Hold a video camera on a servo's arm so that it can tilt 90 degrees up and down on a drone's nose, outdoors, in 30,000 aircraft a year. With the origin at the camera's middle on the tilt axis (x along the axis toward the servo, y back), the camera's body is 22 mm square from y = -2.5 to 9.5, with two M2 holes in its -x side at y = 6, z = ±4.5; the servo's arm is 1.4 mm thick from x = 14, with a 6.4 mm hub and a 3.6 mm wide tip 7.5 mm behind the axis, and is held by an M2 screw with a head 4 mm across and 1.6 mm high. The servo's mount begins at x = 16, its stall torque is 0.15 N m, and the lens can take a 20 N knock from the side.

Torque should not rest on one small screw, so the servo's arm sinks flush into a matching recess in the frame's side, with 0.1 mm of play. At stall, 0.15 N m over 7.5 mm is 20 N on the recess's flank.

The frame closes round all four sides of the camera, with walls of about 2 mm, in ASA for sunlight. Its outside stops at x = 15.4, 0.6 mm short of the servo's mount. Inside, the window reaches x = 12.9, which leaves 1.9 mm beside the camera for the 1.6 mm screw head.

That screw must go in before the camera, so a 4.6 mm hole in the far wall lets the driver through. Two 2.3 mm holes in the same wall take the camera's screws.

It is moulded along the lens axis with 0.5 degrees of draft. One slide forms the far wall's holes, another the recess.

CAD program (build123d, mm):

```python
"""Cradle. A frame round the camera. The horn's arm keys flush into one side, and the driver reaches the horn screw through the other."""

from math import radians, tan
from build123d import *

CAMERA_W = 22
CAMERA_SCREW_Y = 6
CAMERA_SCREW_Z = 4.5
CRADLE_X, CRADLE_Y, CRADLE_H, CRADLE_R, PLAY = (-13.2, 15.4), (-7, 10.5), 26.4, 2.5, 0.2
FINE_DRAFT = 0.5
HORN_X = 14
HORN_HUB_D = 6.4
HORN_T = 1.4
HORN_L = 7.5
HORN_TIP_D = 3.6
HORN_SCREW_X = 12.9


def rounded(corners):
    """A face through (x, y, corner radius) points."""
    face = Face(Wire.make_polygon([c[:2] for c in corners]))
    for x, y, r in corners:
        if r:
            face = face.fillet_2d(r, [face.vertices().sort_by_distance((x, y, 0))[0]])
    return face if face.normal_at().Z > 0 else -face


def rod(d, start, way, length):
    return Solid.make_cylinder(d / 2, length, Plane(start, z_dir=way))


def drafted(face, z, height, draft, edge=0):
    """A prism from the height z that narrows by the draft on its way up, or down if height is negative. With edge: its far end is rounded so."""
    face = face if face.normal_at().Z * height > 0 else -face
    prism = Solid.extrude_taper(Pos(0, 0, z) * face, (0, 0, height), draft)
    return prism.fillet(edge, prism.faces().sort_by(Axis.Z)[-1 if height > 0 else 0].edges()) if edge else prism


def grown(face, by):
    """A face whose outline is moved out, or in if by is negative."""
    return Face(face.outer_wire().offset_2d(by))


FROM_REAR = Location((0, CRADLE_Y[1], 0), (90, 0, 0))


def horn_outline(play=0):
    with BuildSketch() as outline:
        Circle(HORN_HUB_D / 2 + play)
        with Locations((HORN_L / 2, 0)):
            SlotCenterToCenter(HORN_L, HORN_TIP_D + 2 * play)
    return outline.sketch


def cradle_pins():
    """From the right: the driver's way to the horn screw, and the camera's screw holes. From the left: the horn's key and its screw hole."""
    right = [rod(d, (CRADLE_X[0] - 1, y, z), (1, 0, 0), 1 - CRADLE_X[0] - CAMERA_W / 2 + PLAY) for d, y, z in ((4.6, 0, 0), *((2.3, CAMERA_SCREW_Y, side * CAMERA_SCREW_Z) for side in (1, -1)))]
    key = Solid.extrude((Plane.YZ.offset(HORN_X) * horn_outline(PLAY / 2)).face(), (HORN_T + 1, 0, 0))
    return right, [key + rod(2.3, (HORN_X, 0, 0), (-1, 0, 0), HORN_X - HORN_SCREW_X + PLAY)]


def cradle_window():
    """The room for the camera, which widens to the rear. On the tilt axis, its sides lie against the camera and the horn screw's head."""
    half, side = CAMERA_W / 2 + PLAY, -CAMERA_W / 2
    mouth = grown(rounded([(side, -half, 1), (HORN_SCREW_X, -half, 1), (HORN_SCREW_X, half, 1), (side, half, 1)]), CRADLE_Y[1] * tan(radians(FINE_DRAFT)))
    return FROM_REAR * drafted(mouth, 0, CRADLE_Y[1] - CRADLE_Y[0], FINE_DRAFT)


(x0, x1), half = CRADLE_X, CRADLE_H / 2
with BuildPart() as cradle:
    add(FROM_REAR * drafted(rounded([(x0, -half, CRADLE_R), (x1, -half, CRADLE_R), (x1, half, CRADLE_R), (x0, half, CRADLE_R)]), 0, CRADLE_Y[1] - CRADLE_Y[0], FINE_DRAFT, 0.8))
    add(cradle_window(), mode=Mode.SUBTRACT)
    for pins in cradle_pins():
        add(pins, mode=Mode.SUBTRACT)

result = cradle.part
```
